A packed parachute of 1.2 kg stands on this floor in the tail of a drone's pod. The floor spans two upright frames, each 6 mm thick, whose facing sides are 357 mm apart. Take the front frame's rear face as the datum. The pack reaches from 89 to 293 mm behind it, 104 mm wide in front and 64 mm at its end. The pod narrows to the rear, and looms run along both walls, about 70 mm from the centreline. Rain that gets in must reach an opening in the belly below. Gusts of 4 g press the pack down with 47 N, and the launch pushes along the floor at 6 g. Fifty are needed a year.

The load is light and the span long, so the floor is a 4 mm birch plywood sheet, laser-cut and varnished. It is 132 mm wide for its first 221 mm, which leaves the looms their way along the walls, then tapers to 40 mm.

Two 24 mm tabs, 52 mm to each side, enter the front frame. The narrow rear end has one in the middle. Bonded in their slots, they carry the pack's weight and the launch push.

The pack also needs a stop behind it. The launch pushes it back with 1.2 x 9.81 x 6 = 71 N, friction under its weight of 12 N holds about 5 N, and without a stop it slides 64 mm to the rear frame, where the elevator's lead crosses. So the floor has two 4.5 mm holes, 306 mm behind the datum and 20 mm to each side. There M4 screws with large washers and locknuts, set before the floor goes in, hold an 80 x 40 x 3 mm aluminium angle, 60 mm long and with rounded edges, its 80 mm leg upright against the pack's end and its foot pointing aft.

Two 56 mm holes, one of 40 mm and an 88 x 50 mm window save mass and let water through. The middle hole leaves 76 mm of wood close to the highest bending moment, about 3.0 N m with the pack at 4 g. The section modulus there is 76 x 4² / 6 = 203 mm³, so the stress is 15 MPa, which birch plywood takes along its face grain.

The launch bends the floor a little harder. The pack's push acts half-way up its 122 mm, 63 mm above the middle of the sheet, and gives 71 x 0.063 = 4.47 N m. At most 4.47 x 306 / 357 = 3.83 N m of it bend the wood at the stop's screws. There 84 - 2 x 4.5 = 75 mm are left, with a section modulus of 200 mm³, so the stress is 19 MPa, which the plywood takes too.

The part in CadQuery (millimetres):

```python
"""Parachute floor. y points forward, and the front frame's rear face, the datum, lies at y = -319; z = 0 is the underside."""

import cadquery as cq

PLY = 4
STOUT = 6
POD_END = -682
MAIN_Y = -313
END_Y = POD_END + STOUT
TAB, TAB_X = 24, 52
STOP_HOLE, STOP_SCREWS = 4.5, [(-20, -625), (20, -625)]  # M4, for the angle that stops the pack at launch


def mirrored(points):
    """The outline that (y, half width) rows give in plan."""
    return [(w, y) for y, w in points[::-1]] + [(-w, y) for y, w in points]


def window(half, foot, head, radius=14):
    return (
        cq.Workplane("XY")
        .center(0, (foot + head) / 2)
        .rect(2 * half, head - foot)
        .extrude(PLY)
        .edges("|Z")
        .fillet(radius)
    )


def holes(diameter, places):
    return cq.Workplane("XY").pushPoints(places).circle(diameter / 2).extrude(PLY)


def tabs(y, length, places=(-TAB_X, TAB_X)):
    """Tabs that reach from y forward, or aft if the length is negative."""
    return (
        cq.Workplane("XY")
        .pushPoints([(x, y + length / 2) for x in places])
        .rect(TAB, abs(length))
        .extrude(PLY)
    )


floor = (
    cq.Workplane("XY")
    .polyline(mirrored([(MAIN_Y - STOUT, 66), (-540, 66), (-620, 44), (END_Y, 20)]))
    .close()
    .extrude(PLY)
    .union(tabs(MAIN_Y - STOUT, STOUT))
    .union(tabs(END_Y, -STOUT, [0]))
    .cut(window(44, -385, -335))
    .cut(holes(56, [(0, y) for y in (-440, -515)]))
    .cut(holes(40, [(0, -585)]))
    .cut(holes(STOP_HOLE, STOP_SCREWS))
)

result = floor
```
